- Sloping side of a crusher's hopper. It leads fruit to two toothed rollers and stops it falling past them.
- Datum: midway between the rollers, level with the frame's top.
- The outer face passes 77 mm out at height 37 and 177 mm out at height 208.
- The nearer roller's axis is 27.5 mm out and 13 mm high; its points sweep 33.9 mm radius.
- The end walls, 1 mm stainless, are 118 mm apart inside up to height 37, then open to 294 mm at height 208. Their 10 mm laps lie on this wall's outside and are welded to it.
- Load: turning backward to free a jam presses fruit against the lower part with up to 700 N.
- Fruit acid, hosing, hands on the rim.
- Yearly need: 4,000.

The slope alone would leave a gap beside the roller, so the wall runs on below the throat and then turns straight down as a guide. Its inner face is 64 mm out, which leaves 64 - 27.5 - 33.9 = 2.6 mm to the points. The guide is 20 mm deep and spans the roller's axis height.

The material is stainless 304, 1 mm thick, laser cut and folded. A guide that hung only from its fold would fail: 700 N acting 10 mm below the fold gives 7 N m on a section of 20 mm³, about 350 MPa, well past yield. So the guide is the full 118 mm wide, touches both end walls, and is TIG welded to them at its ends.

Above the throat the panel is 1 mm narrower at each side and fits inside the end walls' laps for spot welding. The rim has an open 10 mm hem for the hands.

The part in CadQuery (millimetres):

```python
"""Side wall, drawn with its panel flat: X runs along the rollers, Y up the slope and Z outward.

The inner face is at Z = 0. The point (0, 0, 1) on the outer face sits 77 mm out and 37 mm high from the brief's datum.
"""

from math import atan, cos, radians, sin, tan
import cadquery as cq

SHEET = 1
HEM = 10
CORNER_GAP = 3
THROAT_X, THROAT_Y, THROAT_Z = 77, 59, 37
MOUTH_X, MOUTH_Y, MOUTH_Z = 177, 147, 208
SIDE_LEAN = atan((MOUTH_X - THROAT_X) / (MOUTH_Z - THROAT_Z))
GUIDE_X, GUIDE_LEG = 64, 20  # the side walls run on down beside the rollers


def setback(angle, t=SHEET):
    return 2 * t * tan(angle / 2)


def wall_edge(throat, mouth, lean, start):
    """Lower and upper end of a hopper wall's right edge, from the middle of the throat."""
    slant = (MOUTH_Z - THROAT_Z) / cos(lean)
    return [(throat + (mouth - throat) * y / slant, y) for y in (start, slant - 2 * SHEET)]


(x0, y0), (x1, y1) = wall_edge(THROAT_Y - SHEET, MOUTH_Y - SHEET, SIDE_LEAN, 0)
knee = (GUIDE_X + SHEET / cos(SIDE_LEAN) - THROAT_X) / sin(SIDE_LEAN) - SHEET * tan(SIDE_LEAN) + setback(SIDE_LEAN)


def knee_point(radius, angle):
    """Point (y, z) on the bend at the knee."""
    return (knee - radius * sin(angle), 2 * SHEET - radius * cos(angle))


panel = (
    cq.Workplane("XY")
    .polyline([(-x0, y0), (-THROAT_Y, knee), (THROAT_Y, knee), (x0, y0), (x1, y1), (-x1, y1)])
    .close()
    .extrude(SHEET)
)

hem_x = x1 - CORNER_GAP
hem_end_x = hem_x - HEM / tan(radians(30))
hem_bend = (
    cq.Workplane("YZ")
    .moveTo(y1, 0)
    .threePointArc((y1 + 2 * SHEET, 2 * SHEET), (y1, 4 * SHEET))
    .lineTo(y1, 3 * SHEET)
    .threePointArc((y1 + SHEET, 2 * SHEET), (y1, SHEET))
    .close()
    .extrude(hem_x, both=True)
)
hem = (
    cq.Workplane("XY", origin=(0, 0, 3 * SHEET))
    .polyline([(-hem_x, y1), (hem_x, y1), (hem_end_x, y1 - HEM), (-hem_end_x, y1 - HEM)])
    .close()
    .extrude(SHEET)
)

# the guide is welded between the end walls
guide = (
    cq.Workplane("YZ")
    .moveTo(knee, 0)
    .threePointArc(knee_point(2 * SHEET, SIDE_LEAN / 2), knee_point(2 * SHEET, SIDE_LEAN))
    .line(-GUIDE_LEG * cos(SIDE_LEAN), GUIDE_LEG * sin(SIDE_LEAN))
    .line(SHEET * sin(SIDE_LEAN), SHEET * cos(SIDE_LEAN))
    .line(GUIDE_LEG * cos(SIDE_LEAN), -GUIDE_LEG * sin(SIDE_LEAN))
    .threePointArc(knee_point(SHEET, SIDE_LEAN / 2), (knee, SHEET))
    .close()
    .extrude(THROAT_Y, both=True)
)

result = panel.union(hem_bend).union(hem).union(guide)
```
